In a small IP67 robot arm, this link swings in a 96 mm wide fork and holds the drive that rolls the forearm; 400 a year. With the origin on the elbow axis at mid-fork, x forward, y left and z up, a reducer output meets it at y = −46 (62 mm face, 35 mm collar, eight M4 on 46 mm, one 5 mm dowel), and a 55 mm hollow shaft with a 72 × 9 bearing and 72 × 5 seal enters from the left. The roll axis lies at z = 35: its reducer (84 mm flange, 64 mm body, twelve M3 on 74 mm) seats at x = 61 behind a 70 × 85 × 7 seal, and its motor plate at x = 16 on three M3 at (y, z) = (−24, 64), (−27, −29), (14, −29). A cover closes the rear at x = −41 on a gasket, with four M3 at (y, z) = (±22, 77.5) and (±22, −39.5). Everything stays within 126 mm of the elbow axis; the drive's 96 N m must be caught by stop pads on the left tine, 70 mm from the axis and at y = 59. A lug has room there out to y = 71, outside a radius of 60.2 mm. The tool load is 210 N at 415 mm.

Two crossing axes and a motor must share one sealed shell, so I cast it in A356 in sand, round a core whose prints leave both ends open. The front takes the roll reducer; the rear opening lets motor and belt in and out.

- **Width:** 92 mm over the body, 2 mm clear of each tine. The machined hub faces stand at 46.7 mm, 1.3 mm from the tines.
- **Hub:** a 7 mm web takes the reducer's screws, which are driven through the bearing opening opposite. That opening also lets the cables in.
- **Front:** a 9 mm wall carries the roll reducer, and the seal's bore is cut in the same setting, so that both are in line.
- **Motor:** three cast pillars run back to the plate, the upper one from the front wall and the lower two from the sloping underside. The upper pillar's rough side is 37.6 − 5.5 = 32.1 mm from the roll axis and the bearing's boss 32.0 mm, but the reducer's body has a radius of 32 mm; sand casting can't hold such a gap, and with a bore through the front wall alone the reducer might not go in. So the 64 mm bore runs on to x = 32, 0.5 mm past the body's end, and trims pillar and boss wherever they stand in its way.
- **Stop:** a lug about 22 mm thick on the left side meets the pads. 96 N m / 0.07 m is 1.4 kN, which bends its root at less than 20 MPa.

Walls are 4.5 mm, but boring leaves 3.5 mm at each side of the roll seal and 3 mm below the elbow's seal. The long edges are rounded to 24 mm.

CAD program (FreeCAD, mm):

```python
"""Elbow housing."""

import math
import FreeCAD as App
import Part
from FreeCAD import Vector

ELBOW_OFFSET = 35
WALL = 4.5
ROOT = 3
DRAFT = 1.5
STOCK = 2
PRINT = 15
LEAD_IN = 0.4
PITCH = {2: 0.4, 2.5: 0.45, 3: 0.5, 4: 0.7, 5: 0.8, 6: 1, 10: 1, 16: 1.5}
CLEARANCE = {2: 2.2, 2.5: 2.9, 3: 3.4, 4: 4.5, 5: 5.5, 6: 6.6, 10: 11}
SLIP = 0.02
PRESS = 0.02
RECESS = 0.7
FORK_PLAY = 1.3
ZERO_MARK = (2, 1.2)


def polar(radius, angle, centre=(0, 0)):
    return centre[0] + radius * math.cos(math.radians(angle)), centre[1] + radius * math.sin(math.radians(angle))


def circle(diameter, count, start=0, centre=(0, 0)):
    return [polar(diameter / 2, start + 360 * k / count, centre) for k in range(count)]


def corners(u, v, centre=(0, 0)):
    return [(centre[0] + a * u / 2, centre[1] + b * v / 2) for a, b in ((1, 1), (-1, 1), (-1, -1), (1, -1))]


GEAR_20 = dict(shaft=26, out_d=62, out_pcd=46, out_at=range(0, 360, 45), out_m=4, collar=35, dowel=(5, 12), dowel_at=67.5)
GEAR_17 = dict(pcd=74, n=12, m=3, body=64, depth=28.5, tail=35.5)


def output_screws(g):
    return [polar(g["out_pcd"] / 2, angle) for angle in g["out_at"]]


def output_dowels(g, hand=1):
    """The collar centres a link and one dowel clocks it, so that it fits one way only."""
    return [polar(g["out_pcd"] / 2, hand * g["dowel_at"])]


PIVOT_55 = dict(bearing=(55, 72, 9), seal=5, opening=66)


def forked_joint(gear, pivot, output, gap):
    """Levels across a forked joint, from the arm's middle plane: the reducer sits in the right tine, the pivot in the left."""
    return dict(gear=gear, pivot=pivot, output=output, hub=output + RECESS, far=gap - FORK_PLAY)


J3 = forked_joint(GEAR_20, PIVOT_55, 46, 48)
LUG_RADIUS = 70
LUG_ANGLE = 5
LUG = (16, 22)
LUG_TOP = 68
ELBOW_SIDE = [(-33, 51, 32), (-17, 14, 60), (-39, -8, 36), (4, -4, 41), (78, -55, -40), (125, 15, 30), (125, 53, 30)]
ELBOW_HALF, ELBOW_EDGE, ELBOW_FRONT, ELBOW_SPLIT = 46, 24, 80, 41
J4_AT = (0, ELBOW_OFFSET)
J4_SEAT = 61
J4_WALL = 9
J4_SEAL = (70, 85, 7)
J4_TAIL = J4_SEAT - GEAR_17["tail"]
J4_PLATE = J4_TAIL - 9.5
J4_LUGS = [(-24, 64), (-27, -29), (14, -29)]
ELBOW_SCREWS = [(22, 77.5), (-22, 77.5), (-22, -39.5), (22, -39.5)]
RIGHT, LEFT = "-Y", "+Y"
AXES = {"X": ((1, 0, 0), (0, 1, 0), (0, 0, 1)), "Y": ((0, 1, 0), (1, 0, 0), (0, 0, 1)), "Z": ((0, 0, 1), (1, 0, 0), (0, 1, 0))}
CENTRE = [(0, 0)]


def spot(up, point=(0, 0), level=0):
    """The place at a point of the face that looks toward up, level out from the origin, and the direction of up."""
    normal, u, v = (Vector(*axis) for axis in AXES[up[1]])
    normal = normal * int(up[0] + "1")
    return u * point[0] + v * point[1] + normal * level, normal


def rods(up, points, diameter, low, high):
    """Round bosses or holes between two levels."""
    return [Part.makeCylinder(diameter / 2, high - low, *spot(up, point, low)) for point in points]


def pads(up, points, diameter, low, high):
    """Round cast pads with draft; the diameter is that at the top."""
    foot = diameter / 2 + (high - low) * math.tan(math.radians(DRAFT))
    return [Part.makeCone(foot, diameter / 2, high - low, *spot(up, point, low)) for point in points]


def between(low, high):
    """All that lies between two planes across X."""
    return Part.makeBox(high - low, 1000, 1000, Vector(low, -500, -500))


def turns_of(lobes):
    """Start and swept angle of each arc in a ring of circles, taken counter-clockwise and joined by their tangents."""
    turns = []
    for (x0, y0, r0), (x1, y1, r1) in zip(lobes, lobes[1:] + lobes[:1]):
        turns.append(math.degrees(math.atan2(y1 - y0, x1 - x0) - math.acos((r0 - r1) / math.hypot(x1 - x0, y1 - y0))))
    return [(start, (end - start) % 360 - (360 if r < 0 else 0))
            for (x, y, r), start, end in zip(lobes, turns[-1:] + turns, turns)]


def outline(lobes, level, inset=0):
    """Start, middle and end of each arc of the outline, at a level to the right."""
    arcs = []
    for (x, y, r), (start, swept) in zip(lobes, turns_of(lobes)):
        points = [polar(r - inset, start + swept * k / 2, (x, y)) for k in range(3)]
        arcs.append([Vector(px, -level, pz) for px, pz in points])
    return arcs


def outline_face(arcs):
    edges = []
    for arc, following in zip(arcs, arcs[1:] + arcs[:1]):
        edges.append(Part.Arc(*arc).toShape())
        edges.append(Part.makeLine(arc[2], following[0]))
    return Part.Face(Part.Wire(edges))


def drafted(lobes, low, high, true_at, inset=0, edge=0):
    """An outline drawn out to the right with draft, true to size at one level, with its far edge rounded."""
    slope = math.tan(math.radians(DRAFT))
    near = outline(lobes, low, inset + (low - true_at) * slope)
    far = outline(lobes, high, inset + (high - true_at) * slope)
    faces = [outline_face(near), outline_face(far)]
    for k, ((x, z, r), (start, swept)) in enumerate(zip(lobes, turns_of(lobes))):
        following = (k + 1) % len(lobes)
        slant = Part.makeLine(near[k][0], far[k][0])
        faces.append(slant.revolve(Vector(x, 0, z), Vector(0, -1, 0), swept))
        faces.append(Part.Face(Part.makePolygon([near[k][2], near[following][0], far[following][0], far[k][2], near[k][2]])))
    skin = Part.makeCompound(faces)
    skin.sewShape()
    solid = Part.makeSolid(skin.Shells[0])
    if edge:
        solid = solid.makeFillet(edge, [e for e in solid.Edges if e.CenterOfMass.y < 0.01 - high])
    return solid


def mirrored(shape):
    return shape.mirror(Vector(0, 0, 0), Vector(0, 1, 0))


def face(up, at, top, bottom):
    """A rectangular cut between two levels."""
    a, b = spot(up, at[0], bottom)[0], spot(up, at[1], top)[0]
    corner = Vector(min(a.x, b.x), min(a.y, b.y), min(a.z, b.z))
    return [Part.makeBox(abs(b.x - a.x), abs(b.y - a.y), abs(b.z - a.z), corner)]


def seat(up, at, d, top, bottom):
    """A bore with a lead-in."""
    return [rods(up, at, d, bottom, top),
            [Part.makeCone(d / 2, d / 2 + LEAD_IN, LEAD_IN, *spot(up, point, top - LEAD_IN)) for point in at]]


def threads(up, at, size, top, bottom):
    return [rods(up, at, size, bottom, top),
            rods(up, at, size - PITCH[size], bottom - 2 * PITCH[size], top)]


def tapped(up, at, size, top, deep):
    return threads(up, at, size, top, top - deep)


def tapped_through(up, at, size, top, bottom):
    return threads(up, at, size, top, bottom - 2.5 * PITCH[size])


def clear_holes(up, at, size, top, bottom):
    return rods(up, at, CLEARANCE[size], bottom - 0.5, top)


def zero_mark(up, at, level):
    return rods(up, [at], ZERO_MARK[0], level - ZERO_MARK[1], level + 1)


def output_holes(up, g, top, bottom, hand=1):
    """The holes of a link for the screws and the dowel of its reducer; a reducer that faces left has its dowel on the other hand."""
    return [clear_holes(up, output_screws(g), g["out_m"], top, bottom),
            rods(up, output_dowels(g, hand), g["dowel"][0] + SLIP, bottom - 0.5, top)]


def hub_cuts(j, wall):
    """What is machined in the hub that turns between the tines; the pilot is bored in line with the bearing's seat"""
    gear, pivot = j["gear"], j["pivot"]
    output, hub, far = j["output"], j["hub"], j["far"]
    reach, ledge = pivot["bearing"][1] / 2 + 8, far - pivot["seal"] - pivot["bearing"][2]
    return [
        # hub faces
        *[face(side, [(-reach, -reach), (reach, reach)], level + STOCK + 1, level) for side, level in ((RIGHT, hub), (LEFT, far))],
        # output seat
        rods(RIGHT, CENTRE, gear["out_d"] + 0.6, output, hub),
        # output pilot
        *seat(RIGHT, CENTRE, gear["collar"], output, output - wall - STOCK - 0.5),
        *output_holes(RIGHT, gear, output, output - wall - STOCK, hand=-1),
        # bearing seat
        *seat(LEFT, CENTRE, pivot["bearing"][1] - PRESS, far, ledge),
        # opening
        rods(LEFT, CENTRE, pivot["opening"], ledge - 4, ledge),
        # seat of the output screws
        rods(LEFT, CENTRE, gear["out_pcd"] + 8, wall - output, wall + STOCK + 0.5 - output),
    ]


def hub_bosses(j, wall, shoulder):
    """The bosses for reducer output and bearing, to be taken out of a hub's core"""
    pivot = j["pivot"]
    return [rods(RIGHT, CENTRE, j["gear"]["out_d"] + 2, j["output"] - wall - STOCK, j["hub"]),
            rods(LEFT, CENTRE, pivot["bearing"][1] + 9, j["far"] - pivot["seal"] - pivot["bearing"][2] - shoulder, j["far"])]


def hub_prints(j):
    """Core prints through both faces of a hub."""
    return [pads(RIGHT, CENTRE, j["gear"]["shaft"] - 3, 0, j["hub"] + STOCK + PRINT),
            pads(LEFT, CENTRE, j["pivot"]["opening"] - 6, 0, j["far"] + STOCK + PRINT)]


def casting(skin, core, cuts):
    part = skin.cut(core)
    for cut in cuts:
        part = part.cut(cut)
    return part.removeSplitter()


def elbow_body(wall=0):
    half = drafted(ELBOW_SIDE, 0, ELBOW_HALF - wall, ELBOW_HALF, wall, ELBOW_EDGE - wall)
    return half.fuse(mirrored(half)).removeSplitter()


def elbow_skin():
    skin = elbow_body()
    for side in (RIGHT, LEFT):
        skin = skin.fuse(pads(side, CENTRE, 78, 25, J3["hub"] + STOCK))
    lobes = [(x, z, ROOT) for x, z in corners(LUG[0] + 1 - 2 * ROOT, LUG[1] + 1 - 2 * ROOT, (LUG_RADIUS, 0))]
    lug = mirrored(drafted(lobes, ELBOW_HALF - 8, LUG_TOP, ELBOW_HALF - 8))
    lug.rotate(Vector(0, 0, 0), Vector(0, 1, 0), -LUG_ANGLE)
    skin = skin.fuse(lug)
    return skin.common(between(-ELBOW_SPLIT - STOCK, ELBOW_FRONT + STOCK)).removeSplitter()


def elbow_core():
    """The room for the forearm's roll drive, open to the rear"""
    core = elbow_body(WALL).common(between(-500, J4_SEAT - J4_WALL))
    for bosses in [*hub_bosses(J3, 7, 3),
                   rods("+X", J4_LUGS, 11, J4_PLATE - STOCK, J4_SEAT),
                   rods("-X", ELBOW_SCREWS, 9, ELBOW_SPLIT - 14, ELBOW_SPLIT + STOCK + 1)]:
        core = core.cut(bosses)
    for room in [rods("+X", [J4_AT], GEAR_17["body"] - 2 * STOCK, J4_TAIL + 10, ELBOW_FRONT),
                 rods("+X", [J4_AT], J4_SEAL[1] - 2 * STOCK, J4_SEAT + STOCK, ELBOW_FRONT + PRINT),
                 *hub_prints(J3)]:
        core = core.fuse(room)
    return core.removeSplitter()


ELBOW_CUTS = hub_cuts(J3, 7) + [
    # front face
    face("+X", corners(96, 106, J4_AT)[2::-2], ELBOW_FRONT + STOCK + 1, ELBOW_FRONT),
    # seal bore and reducer seat
    *seat("+X", [J4_AT], J4_SEAL[1], ELBOW_FRONT, J4_SEAT),
    # reducer bore
    *seat("+X", [J4_AT], GEAR_17["body"], J4_SEAT, J4_SEAT - GEAR_17["depth"] - 0.5),  # past the body's end, to trim the rough pillar and boss beside it
    # reducer threads
    *tapped_through("+X", circle(GEAR_17["pcd"], GEAR_17["n"], 0, J4_AT), GEAR_17["m"], J4_SEAT, J4_SEAT - J4_WALL),
    # cover face
    face("-X", [(-50, -50), (50, 88)], ELBOW_SPLIT + STOCK + 1, ELBOW_SPLIT),
    # cover threads
    *tapped("-X", ELBOW_SCREWS, 3, ELBOW_SPLIT, 8),
    # motor plate seats
    rods("-X", J4_LUGS, 12, -J4_PLATE, STOCK + 1 - J4_PLATE),
    # motor plate threads
    *tapped("-X", J4_LUGS, 3, -J4_PLATE, 8),
    zero_mark(LEFT, (66, 0), LUG_TOP),
    zero_mark("+Z", (ELBOW_FRONT - 4, 0), 84.2),
]

result = casting(elbow_skin(), elbow_core(), ELBOW_CUTS)
Part.show(result)
```
